Prosthetists align a leg by shifting the knee under the thigh. Two of these blocks, face to face and turned 90° to each other, slide on one crossed titanium key between them.

- Key: a dovetail 30 mm long and 8.8 mm high, 15.94 mm wide at the sliding face, widening by 14° a side.
- Shift wanted: 6 mm each way from centre, then locked from one side with a hex key.
- The face away from the key bolts to a plate with four M6 threads on a 36 mm square. The bolts go in from the sliding side, and the other block must pass over them.
- Load: 1,500 N along the leg with 130 N m of bending.
- Rain and sweat.
- At most 55 mm square and 18 mm high.
- 2,000 a year.

One shape serves both places, so I keep it symmetrical but for the locking side. It is 50 mm square and 16 mm high, milled from 7075 because the groove's lips are spread by the bending load. Bare 7075 would pit in rain and sweat, faster still against the titanium key, and a pit can start a crack. So the milled block is anodised 15 µm thick and sealed. That adds about 0.008 mm to each face, and leaves the key about 0.022 of its 0.03 mm of play a side.

The groove is 9 mm deep and leaves a 7 mm web. The M6 heads are 6 mm high and sink into 11 mm pockets 6.5 mm deep, so the other block clears them by 0.5 mm. Those pockets set the width: they leave 1.5 mm to the outside, 0.7 mm at the edge's chamfer, and 2.9 mm to the groove.

Two M5 set screws press on the key's flank, 6 mm either side of centre. At full shift the farther one stands 12 mm along a key that reaches 15 mm, so its whole 5 mm width still lies within the key's length. Corners are rounded at 7 mm and edges chamfered 0.8 mm, since the block lies under clothing.

The model, in FreeCAD:

```python
"""Slide block. Origin in the face that slides. Milled from 7075 to these sizes, then anodised 15 um thick and sealed."""

import math
import FreeCAD as App
import Part
from FreeCAD import Vector

UP = Vector(0, 0, 1)
AHEAD = Vector(1, 0, 0)
LEFT = Vector(0, 1, 0)
SIDES = (-1, 1)


def tan(angle):
    return math.tan(math.radians(angle))


FOUR_HOLE = [(18 * i, 18 * j) for i in SIDES for j in SIDES]
BLOCK = 50
BLOCK_HEIGHT = 16
BLOCK_CORNER = 7
BLOCK_EDGE = 0.8
DOVETAIL = 16
DOVETAIL_DEPTH = 9
UNDERCUT = 14
SLIDE_SCREW_X, SLIDE_SCREW_Z, BLOCK_SINK = 6, 6, 6.5


def lengthwise(points, x0, x1):
    """Extrudes a front view (y, z) from x0 to x1."""
    corners = [Vector(x0, y, z) for y, z in points]
    return Part.Face(Part.makePolygon(corners + corners[:1])).extrude(AHEAD * (x1 - x0))


def dovetail(z0, z1):
    flank = lambda z: DOVETAIL / 2 + z * tan(UNDERCUT)
    return [(flank(z0), z0), (flank(z1), z1), (-flank(z1), z1), (-flank(z0), z0)]


holes = []
for x, y in FOUR_HOLE:
    holes.append(Part.makeCylinder(11 / 2, BLOCK_SINK, Vector(x, y, 0), UP))
    holes.append(Part.makeCylinder(6.6 / 2, BLOCK_HEIGHT, Vector(x, y, 0), UP))
for s in SIDES:
    at = Vector(SLIDE_SCREW_X * s, -BLOCK / 2, SLIDE_SCREW_Z)
    holes.append(Part.makeCylinder(5 / 2, (BLOCK - DOVETAIL) / 2, at, LEFT))
    holes.append(Part.makeCone(5.5 / 2, 0, 5.5 / 2, at, LEFT))

block = Part.makeBox(BLOCK, BLOCK, BLOCK_HEIGHT, Vector(-BLOCK / 2, -BLOCK / 2, 0))
block = block.makeFillet(BLOCK_CORNER, [e for e in block.Edges if e.BoundBox.ZLength > BLOCK_HEIGHT / 2])
block = block.makeChamfer(BLOCK_EDGE, [e for e in block.Edges if e.BoundBox.ZLength < 0.01])
block = block.cut(lengthwise(dovetail(0, DOVETAIL_DEPTH), -BLOCK, BLOCK))
for hole in holes:
    block = block.cut(hole)

result = block
Part.show(result)
```
